One of two brackets on which an instrument's lid turns. Datum: the fixing point on the deck's top face; x outwards, z up.
- Deck: flat plastic, M4 threaded insert at the datum.
- Pivot axis: parallel to x, 15 mm above the deck.
- Outside the bracket, a nylon friction washer 12 mm across fills the space between x 11.4 and the lid's 2 mm arm at x 13. The arms' spacing varies by up to 0.6 mm a side.
- A hollow pivot pin is drawn against the bracket's outer face by an M4 screw and nut.
- Load: 18 N upwards at the pivot while the lid is clamped; 0.33 N m of hinge friction.
- Room: a cable grommet begins at x -10; the lid's edge lies 7.5 mm in front of the axis.
- Indoors, wiped with ethanol.
- 3,000 a year.

An angle of 2 mm steel does this: a foot on the deck and an upright for the pivot. It is laser-cut and bent once, tumbled and zinc-plated against the ethanol wipes.

With the lid's arm pulling 14 mm from the screw, the foot bends by 18 x 14 = 252 N mm. At the slot 7.5 mm of width remain, so the stress is 252 / (7.5 x 2² / 6) = 50 MPa, about a seventh of the steel's yield.

The foot's hole is a slot, 4.5 mm wide and 5.7 mm long across the instrument. The bracket can follow the lid's arm by 0.6 mm either way before the screw is tightened, so the friction washer is not pinched.

The part is 12 mm wide, which backs the whole washer, and its top is rounded about the pivot. The pivot's hole is 4.2 mm, for the M4 screw only; the pin ends on the upright's face.

The part in FreeCAD (millimetres):

```python
"""Hinge bracket. About its screw; the slot lets it follow the width of the lid's arms."""

import FreeCAD as App
import Part
from FreeCAD import Vector

HINGE_Y = 76
HINGE_Z = 15
HINGE_X = 59
NYLON_T = 1.6
HINGE_SCREWS = [(-46, HINGE_Y), (46, HINGE_Y)]
STEEL = 2
PIVOT_BORE = 4.2


def bend(centre, first, second, length, t):
    """A quarter bend in sheet, inner radius t, between two directions from its centre."""
    middle = (first + second).normalize()
    axis = first.cross(second)
    start = centre - axis * (length / 2)
    outer = [start + d * (2 * t) for d in (first, middle, second)]
    inner = [start + d * t for d in (first, middle, second)]
    wire = Part.Wire([
        Part.Arc(*outer).toShape(),
        Part.makeLine(outer[2], inner[2]),
        Part.Arc(*reversed(inner)).toShape(),
        Part.makeLine(inner[0], outer[0]),
    ])
    return Part.Face(wire).extrude(axis * length)


def slot(centres, width, height):
    """A slot along x about the origin, from z = 0 up."""
    x, r = centres / 2, width / 2
    wire = Part.Wire([
        Part.makeLine(Vector(-x, -r, 0), Vector(x, -r, 0)),
        Part.Arc(Vector(x, -r, 0), Vector(x + r, 0, 0), Vector(x, r, 0)).toShape(),
        Part.makeLine(Vector(x, r, 0), Vector(-x, r, 0)),
        Part.Arc(Vector(-x, r, 0), Vector(-x - r, 0, 0), Vector(-x, -r, 0)).toShape(),
    ])
    return Part.Face(wire).extrude(Vector(0, 0, height))


t, r, outside = STEEL, 6, HINGE_X - NYLON_T - HINGE_SCREWS[1][0]

plate = Part.makeBox(outside - 2 * t + 8, 2 * r, t, Vector(-8, -r, 0))
corners = [e for e in plate.Edges
           if abs(e.CenterOfMass.x + 8) < 1e-6 and abs(e.CenterOfMass.z - t / 2) < 1e-6]
plate = plate.makeFillet(2, corners)
plate = plate.cut(slot(1.2, 4.5, t))

corner = bend(Vector(outside - 2 * t, 0, 2 * t), Vector(0, 0, -1), Vector(1, 0, 0), 2 * r, t)

x = outside - t
arm = Part.Face(Part.Wire([
    Part.makeLine(Vector(x, -r, 2 * t), Vector(x, r, 2 * t)),
    Part.makeLine(Vector(x, r, 2 * t), Vector(x, r, HINGE_Z)),
    Part.Arc(Vector(x, r, HINGE_Z), Vector(x, 0, HINGE_Z + r), Vector(x, -r, HINGE_Z)).toShape(),
    Part.makeLine(Vector(x, -r, HINGE_Z), Vector(x, -r, 2 * t)),
])).extrude(Vector(t, 0, 0))
arm = arm.cut(Part.makeCylinder(PIVOT_BORE / 2, t + 2, Vector(x - 1, 0, HINGE_Z), Vector(1, 0, 0)))

result = plate.multiFuse([corner, arm]).removeSplitter()
Part.show(result)
```
